- The body-side half of a toy robot's bent right arm, which a child poses by hand. Datum: the shoulder axis where it meets the arm's seam plane. Distances toward the body are "in".
- Shoulder hub: a shoulder face 11 mm in, then an 11 mm spigot that ends 5.4 mm in. A cap there must squeeze a 2.0 mm O-ring to 1.6 mm against this half.
- Hub lug: on the shoulder face, 2.5 mm high, radius 7.2 to 10.35 mm, 36° wide, centred upward. From forearm level, the arm must stop at 90° up and 40° down.
- Armour tenon: 7 × 3 mm, centred on the seam, its end 12 mm from the axis, on a line leaning 27° back from vertical. Lamp leads pass 8 mm behind it.
- Accessory stem: 4.5 × 4 mm, centred on the seam, entering the fist's top 73 mm ahead.
- Load: 10 N at the fist against a stop.
- 100,000 a year.

The shoulder sets this half. The hub's face is 11 mm in and the squeezed ring ends at 7.0 mm, so the eye between them is 4 mm thick. Its bore is just over 11.1 mm, a running fit on the spigot.

The stops are cut into the same eye. A groove 2.7 mm deep runs through 166°, which is the lug's 36° plus 130° of travel. At the fist, 81 mm out, 10 N makes 0.8 N·m, or about 93 N on the lug. Over 3.15 × 2.5 mm that is 12 MPa, which ABS carries. A second, blind groove opposite keeps the eye's wall even, so it does not sink.

The rest is a shell with walls of 1.2 mm, 1.5 mm at the shoulder and thicker in the fist, moulded open at the seam. Tenon slot, lead hole and fist socket are each cut half into this piece, so none needs a side core. Two pegs locate the outer half. Two screws enter from this side, in wells that hide their heads from the front.

CAD program (FreeCAD, mm):

```python
"""Right arm inner."""

import math
import FreeCAD as App
import Part
from FreeCAD import Vector

WALL, LIMB_WALL = 1.5, 1.2
RIB_DRAFT = 0.6
PAST = 3  # skins and cores reach this far past the parting
PLAY = 0.2  # between mouldings that move
CLEAR, BOSS = 2.4, 4.2
TUNNEL, TUNNEL_OUT = 4.6, 6.8  # the wells in which the screw heads lie
DOWEL, DOWEL_H = 2, 2.5  # pegs that locate two halves
ARM_UP = 90
ARM_DOWN = 40
ARM_TILT, ARM_H = 27, 11
SHOULDER_R, SHOULDER_TOP, SHOULDER_STEP = 14, 15.5, 14.3
ARM = [(-14.3, -1.7, 5.6, -12, 10.3, 4.5), (-18.5, -10, 1.6, -22.5, 10.4, 4.5), (-22, -16.3, -4, -33.5, 10.5, 4), (-25.5, -18.2, -10.5, -43, 10.7, 3.6), (-30, -17.8, -20, -48.4, 10.8, 3.2),
       (-36, -18.4, -30, -49.3, 10.8, 3), (-42, -21.6, -39, -48.8, 10.7, 3), (-47.5, -26.5, -47, -48.2, 10.4, 3.6), (-56, -27.8, -56, -47.8, 10.2, 4)]
ARM_SCREWS = [(-24, -34.5), (-57.8, -38.5)]
ARM_DOWELS = [(-7.5, -19), (-76, -41.5)]
CUFF, HAND, HAND_Y = (-62.5, -54.3), (-84, -61), (-47, -25.5)
FIST_SOCKET_X, FIST_SOCKET = -73, (5, 2.2)
BLADE = (3, 7)  # the armour's tenon in the arm
ARM_EYE = 4
HUB_JOURNAL = 21
HUB_SPIGOT = 11
STOP_R, STOP_H, STOP_ARC = 7.2, 2.5, 36  # the lug on the hub that ends the arm's travel


def tan(degrees):
    return math.tan(math.radians(degrees))


def polar(r, degrees):
    return r * math.cos(math.radians(degrees)), r * math.sin(math.radians(degrees))


def rect(x0, x1, y0, y1):
    return [(x0, y0), (x1, y0), (x1, y1), (x0, y1)]


def polygon(points):
    return Part.makePolygon(points + points[:1])


def outline(points, z, inset=0):
    """A closed wire through counterclockwise corners (x, y) or (x, y, radius), moved inward by inset."""
    spots = [Vector(p[0], p[1], z) for p in points]
    corners = []
    for k, point in enumerate(points):
        a = (spots[k] - spots[k - 1]).normalize()
        b = (spots[(k + 1) % len(spots)] - spots[k]).normalize()
        tip = spots[k] + Vector(0, 0, 1).cross(a + b) * (inset / (1 + a.dot(b)))
        if len(point) > 2:
            r, half = max(point[2] - inset, 0.2), math.acos(a.dot(b)) / 2
            corners.append((tip - a * (r * math.tan(half)), tip + (b - a).normalize() * (r * (1 / math.cos(half) - 1)), tip + b * (r * math.tan(half))))
        else:
            corners.append((tip,))
    edges = []
    for corner, after in zip(corners, corners[1:] + corners[:1]):
        if len(corner) > 1:
            edges.append(Part.Arc(*corner).toShape())
        edges.append(Part.LineSegment(corner[-1], after[0]).toShape())
    return Part.Wire(edges)


def pad(points, z0, z1, draft, at=None):
    """A drafted extrusion that narrows from z0 to z1. The outline holds at z0, or at the height at."""
    hold = z0 if at is None else at
    return Part.makeLoft([outline(points, z, (z - hold) * tan(draft)) for z in (z0, z1)], True, True)


def peg(at, d, z0, z1, draft):
    """A round peg, d across at z0, that narrows toward z1 (a negative draft widens it)."""
    high = z1 - z0
    return Part.makeCone(d / 2, d / 2 - high * tan(draft), high, Vector(at[0], at[1], z0))


def turned(profile, at):
    """A revolve of the outline (radius, height), closed along its axis."""
    points = [(0, profile[0][1])] + profile + [(0, profile[-1][1])]
    face = Part.Face(polygon([Vector(r, 0, z) for r, z in points]))
    return face.revolve(Vector(0, 0, 0), Vector(0, 0, 1), 360).translated(Vector(at[0], at[1], 0))


def sector(r0, r1, first, last, z0, z1):
    """A part of a ring, between two angles."""
    face = Part.Face(polygon([Vector(r, 0, z) for r, z in rect(r0, r1, z0, z1)]))
    face.rotate(Vector(0, 0, 0), Vector(0, 0, 1), first)
    return face.revolve(Vector(0, 0, 0), Vector(0, 0, 1), last - first)


def bar(a, b, d):
    """A round bar with ball ends from a to b."""
    way, r = Vector(*b) - Vector(*a), d / 2
    long = way.Length
    edges = [Part.Arc(Vector(0, 0, -r), Vector(0.6 * r, 0, -0.8 * r), Vector(r, 0, 0)).toShape(),
             Part.LineSegment(Vector(r, 0, 0), Vector(r, 0, long)).toShape(),
             Part.Arc(Vector(r, 0, long), Vector(0.6 * r, 0, long + 0.8 * r), Vector(0, 0, long + r)).toShape(),
             Part.LineSegment(Vector(0, 0, long + r), Vector(0, 0, -r)).toShape()]
    solid = Part.Face(Part.Wire(edges)).revolve(Vector(0, 0, 0), Vector(0, 0, 1), 360)
    x = way.cross(way.cross(Vector(0, 0, 1)))
    turn = App.Rotation(x, way.cross(x), way, "ZXY")
    return solid.transformed(App.Placement(Vector(*a), turn).toMatrix())


def behind(z=0):
    """All that lies on the core's side of the parting."""
    return Part.makeBox(600, 600, 100, Vector(-300, -200, z - 100))


def blend(rows, at, stations):
    """The row at that station, on curves through the rows that never overshoot them."""
    rates = [[(v - u) / (t - s) for u, v in zip(a, b)] for a, b, s, t in zip(rows, rows[1:], stations, stations[1:])]
    slopes = [rates[0], *([2 * p * q / (p + q) if p * q > 0 else 0 for p, q in zip(a, b)] for a, b in zip(rates, rates[1:])), rates[-1]]
    k = max(min(sum(s <= at for s in stations) - 1, len(rows) - 2), 0)
    h = stations[k + 1] - stations[k]
    t = (at - stations[k]) / h
    return [(1 + 2 * t) * (1 - t) ** 2 * a + t * (1 - t) ** 2 * h * p + t * t * (3 - 2 * t) * b + t * t * (t - 1) * h * q for a, b, p, q in zip(rows[k], rows[k + 1], slopes[k], slopes[k + 1])]


def arch(a, b, high, n, lean, tilt):
    """A section that stands on the parting from a to b. n is its fullness: 2 an ellipse, 7 nearly square."""
    middle, half, poles = (a + b) * 0.5, (b - a) * 0.5, []
    crown = (2 + (1 + tan(15) ** n) ** (-1 / n)) / 3
    for k in range(-1, 14):
        u, v = polar(1, 15 * min(max(k, 0), 12))
        size = (abs(u) ** n + abs(v) ** n) ** (1 / n)
        z = high * v / size / crown if 0 <= k <= 12 else -PAST
        poles.append(middle + half * (u / size * (1 - lean * z / half.Length)) + tilt * z + Vector(0, 0, z))
    curve = Part.BSplineCurve()
    curve.buildFromPolesMultsKnots(poles, [4] + [1] * 11 + [4], [float(k) for k in range(13)], False, 3)
    return Part.Wire([curve.toShape(), Part.LineSegment(poles[-1], poles[0]).toShape()])


def body(rows, wall=0, start=None, end=None):
    """A smooth half body through rows (x, y, x, y, depth, fullness).
    With wall it is the room inside, which stops short of the ends by the wall, or by start and end."""
    stations = [0]
    for p, q in zip(rows, rows[1:]):
        stations.append(stations[-1] + (math.dist(p[:2], q[:2]) + math.dist(p[2:4], q[2:4])) / 2)
    first, last = wall if start is None else start, stations[-1] - (wall if end is None else end)
    count, wires = min(max(round((last - first) / 3.5), 7), 34), []
    for k in range(count):
        s = first + (last - first) * (k / (count - 1) - 0.08 * math.sin(2 * math.pi * k / (count - 1)))
        row, before, after = [blend(rows, min(max(max(min(s, stations[-1]), 0) + d, 0), stations[-1]), stations) for d in (0, -1, 1)]
        a, b = Vector(row[0], row[1], 0), Vector(row[2], row[3], 0)
        across = (b - a).normalize()
        runs = [Vector(after[i] - before[i], after[i + 1] - before[i + 1], 0) for i in (0, 2)]
        along = Vector(0, 0, 1).cross(across)
        along = along * math.copysign(1, along.dot(runs[0] + runs[1]))
        steep = [min(run.Length / abs(run.dot(along)), 3) for run in runs]
        rise = min(math.hypot(1, 2 * (after[4] - before[4]) / along.dot(runs[0] + runs[1])), 3)
        over = along * (min(s, 0) + max(s - stations[-1], 0))
        tilt = along * (tan(1.2) * (max(1 - (s - first) / 12, 0) - max(1 - (last - s) / 12, 0)))
        wires.append(arch(a + across * (wall * steep[0]) + over, b - across * (wall * steep[1]) + over, row[4] - wall * rise, row[5], tan(1.5) * max(steep) ** 1.5, tilt))
    return Part.makeLoft(wires, True, False, False, 8)


def posts(places, d=BOSS, z0=-PAST - 1, z1=45):
    """Bosses that stand on the inside of a shell."""
    return [peg(at, d + 2 * min(z0, 0) * tan(RIB_DRAFT), z0, z1, -RIB_DRAFT) for at in places]


def well(at, z=0, floor=WALL):
    """The well for a screw's head, and the hole in its floor."""
    return turned([(CLEAR / 2, z - 1), (CLEAR / 2, z + floor), (TUNNEL / 2, z + floor), (TUNNEL / 2 + 45 * tan(RIB_DRAFT), z + 45)], at)


def dowel(at):
    return turned([(DOWEL / 2 - 0.4, -DOWEL_H), (DOWEL / 2 - 0.05, 0.4 - DOWEL_H), (DOWEL / 2 - 0.05, 0.5)], at)


UPPER_ARM = App.Placement(Vector(0, 0, 0), App.Rotation(Vector(0, 0, 1), -ARM_TILT)).toMatrix()


def block(x, y, high, edge, z0=-PAST):
    """A drafted block with bevelled edges, from x[0] to x[1] and y[0] to y[1]."""
    lean = (high - edge - z0) * tan(1.5)
    rings = ((0, edge / 2, z0), (lean, edge / 2, high - edge), (lean + edge, edge / 4, high))
    wires = []
    for step, cut, z in rings:
        x0, x1, y0, y1 = x[0] + step, x[1] - step, y[0] + step, y[1] - step
        wires.append(polygon([Vector(x0, y0 + cut, z), Vector(x0 + cut, y0, z), Vector(x1 - cut, y0, z), Vector(x1, y0 + cut, z),
                              Vector(x1, y1 - cut, z), Vector(x1 - cut, y1, z), Vector(x0 + cut, y1, z), Vector(x0, y1 - cut, z)]))
    return Part.makeLoft(wires, True, True)


def shoulder_block(wall):
    r, high = SHOULDER_R - wall, ARM_H - wall
    shape = [(-r, wall - SHOULDER_STEP, 3 - wall), (r, wall - SHOULDER_STEP, 3 - wall), (r, SHOULDER_TOP - wall, 9 - wall), (-r, SHOULDER_TOP - wall, 9 - wall)]
    shoulder = pad(shape, -PAST, high, 1.2, at=0)
    top = [e for e in shoulder.Edges if e.CenterOfMass.z > high - 0.01]
    return shoulder.makeFillet(2.6 - wall, top).transformed(UPPER_ARM)


def knuckles(back):
    """The fist is cut away along the first joints of its fingers."""
    points = [(HAND[0] - 2, -9), (HAND[0] - 2, 6.2 - back), (HAND[0] + 8 + back, 14), (CUFF[1], 14), (CUFF[1], -9)]
    return Part.Face(polygon([Vector(x, -20, z) for x, z in points])).extrude(Vector(0, -35, 0))


def arm_skin():
    y0, y1 = HAND_Y
    finger = (y1 - y0) / 4
    skin = body(ARM).fuse(shoulder_block(0)).removeSplitter()
    cuff = body([(x, y0 - 2.2 + d, x, y1 - 0.3 - d, ARM_H + 0.5 - d, 5) for x, d in ((CUFF[0], 0.5), (CUFF[0] + 2, 0), (CUFF[1] - 2, 0), (CUFF[1], 0.6))])
    skin = skin.fuse(cuff).removeSplitter()
    skin = skin.fuse(block((HAND[0] + 1.2, HAND[1] + 1), (y0 - 0.7, y1 + 0.5), ARM_H + 0.2, 2).common(knuckles(1.8))).removeSplitter()
    fingers = [block((HAND[0] + 0.5 * (k in (0, 3)), HAND[0] + 12), (y0 + k * finger - 0.2, y0 + (k + 1) * finger + 0.2), ARM_H + 0.7, 0.9).common(knuckles(0.6)) for k in range(4)]
    skin = skin.fuse(fingers).removeSplitter()
    thumb = [bar((-64.5, -34, 10), (-70, -29.6, 10.6), 5.4), bar((-70, -29.6, 10.6), (-76, -31.4, 10.8), 4.4)]
    skin = skin.fuse(thumb).removeSplitter()
    skin = skin.cut([peg((0, 0), HUB_SPIGOT + PLAY - 0.1, 5, 15, -RIB_DRAFT)] + [well(at) for at in ARM_SCREWS])
    first, last = 90 - ARM_DOWN - STOP_ARC / 2, 90 + ARM_UP + STOP_ARC / 2  # the track of the hub's stop, and a pocket that keeps the eye's wall even
    return skin.cut([sector(STOP_R - PLAY, HUB_JOURNAL / 2 + PLAY, *ends, ARM_H - STOP_H - PLAY, 15) for ends in ((first, last), (last + 22, first + 338))])


def arm_core():
    long, half = FIST_SOCKET
    fist = block((HAND[0] + 2.8, CUFF[1] - 1.5), (HAND_Y[0] + 1, HAND_Y[1] - 1.8), ARM_H - 1.7, 2.2, -1).common(knuckles(4.6))
    core = body(ARM, LIMB_WALL, 0.5, -2.5).fuse([shoulder_block(WALL), fist]).removeSplitter()
    core = core.cut(posts(ARM_SCREWS, TUNNEL_OUT) + posts(ARM_DOWELS))
    core = core.cut(peg((0, 0), 2 * SHOULDER_R - 2, ARM_H - ARM_EYE, 15, -5))  # the eye on the hub
    socket = pad(rect(FIST_SOCKET_X - long / 2, FIST_SOCKET_X + long / 2, HAND_Y[1] - 4, HAND_Y[1] + 2), -1, half, 2)
    tenon = Part.makeBox(BLADE[1] + 0.1, 5, BLADE[0] / 2 + 1.05, Vector(-BLADE[1] / 2 - 0.05, 12, -1)).transformed(UPPER_ARM)
    leads = Part.makeCylinder(1.2, 6, Vector(8, 11, 0), Vector(0, 1, 0)).transformed(UPPER_ARM)  # for the wing lamp's leads
    core = core.fuse([behind(), socket, tenon, leads]).removeSplitter()
    return core.cut([dowel(at) for at in ARM_DOWELS])


skin = arm_skin()
core = arm_core()

result = skin.cut(core).removeSplitter()
Part.show(result)
```
